- Steadies the far end of a turning cable tube in a robot joint, clamps the encoder reader, carries the drive board and anchors a wire bundle.
- Centre: ball bearing, 23 mm outside.
- Below: the reader, a 1 mm board, on three M3 pillars on a 74 mm circle at 80°, 200° and 320°.
- Above: the drive board, its underside 5 mm over this plate's underside, held at three points on the same circle at 60°, 180° and 300°. It ends in a flat 43 mm from the axis at 0°.
- The 4.2 mm bundle rises at 0°, 49 mm from the axis, and is tied 7.5 mm up.
- Screws pass outside a 95 mm circle.
- The board must come off without disturbing the reader.
- Light loads, indoors in a closed housing.
- 6,000 a year.

Four jobs meet at one level, and a single 2 mm sheet does them all. 5052-H32 takes the tight bend, with a 2 mm inside radius. The blank is laser cut, and only the 23 mm bearing seat is reamed.

Reader and board have separate fixings. Three 3.4 mm holes take the pillars' screws, with enough play for the plate to centre itself on the bearing before it is clamped. Three 4.2 mm holes hold clinched standoffs for the board, so a board can be changed while the reader stays put. The standoff holes lie near the edge of the 82 mm disc, so each has a rounded ear of 6 mm radius.

At 0° a tab 8 mm wide is bent up to 11 mm. It passes the board's flat with 1.9 mm to spare, and its outer face touches the bundle. A waist 6 mm wide keeps the cable tie at its height.

The part in CadQuery (millimetres):

```python
"""Large wire plate."""

import math
import cadquery as cq

CLEARANCE = {2: 2.4, 2.5: 2.9, 3: 3.4, 4: 4.5, 8: 9}
BOARD_ANGLES = (60, 180, 300)
SHEET = 2
BEND_RADIUS = 2
TAB_WIDTH = 8
TAB_HEIGHT = 11
TIE_HEIGHT = 7.5
TIE_WAIST = 6
STANDOFF_D = 4.2
STANDOFF_EAR = 12


class Joint:
    """A joint unit's levels, from its coupling face (z = 0) toward its cap. The branch points along +x."""

    def __init__(s):
        s.pillars = [s.first_pillar + 120 * k for k in range(3)]
        s.reader_d = s.pillar_circle + 8


class Large(Joint):
    tube_bearing_d = 23
    pillar_circle, first_pillar = 74, 80
    riser, bundle = 49, 4.2


L = Large()


def on_circle(radius, angle):
    return (radius * math.cos(math.radians(angle)), radius * math.sin(math.radians(angle)))


s = L

outer = BEND_RADIUS + SHEET
root = s.riser - s.bundle / 2 - outer
pillars = [on_circle(s.pillar_circle / 2, a) for a in s.pillars]
standoffs = [on_circle(s.pillar_circle / 2, a) for a in BOARD_ANGLES]

plate = (
    cq.Workplane("XY")
    .circle(s.reader_d / 2)
    .extrude(SHEET)
    .pushPoints(standoffs)
    .circle(STANDOFF_EAR / 2)
    .extrude(SHEET)
    .pushPoints([(0, 0)])
    .circle(s.tube_bearing_d / 2)
    .cutBlind(SHEET)
    .pushPoints(pillars)
    .circle(CLEARANCE[3] / 2)
    .cutBlind(SHEET)
    .pushPoints(standoffs)
    .circle(STANDOFF_D / 2)
    .cutBlind(SHEET)
)

tab = (
    cq.Workplane("XZ")
    .moveTo(root - TAB_WIDTH, 0)
    .hLine(TAB_WIDTH)
    .tangentArcPoint((outer, outer))
    .vLineTo(TAB_HEIGHT)
    .hLine(-SHEET)
    .vLineTo(outer)
    .tangentArcPoint((-BEND_RADIUS, -BEND_RADIUS))
    .hLine(-TAB_WIDTH)
    .close()
    .extrude(TAB_WIDTH / 2, both=True)
)
tie_notches = (
    cq.Workplane("XY", origin=(root + outer, 0, TIE_HEIGHT))
    .pushPoints([(0, side * TAB_WIDTH / 2) for side in (1, -1)])
    .box(4 * SHEET, TAB_WIDTH - TIE_WAIST, 3)
)

result = plate.union(tab.cut(tie_notches))
```
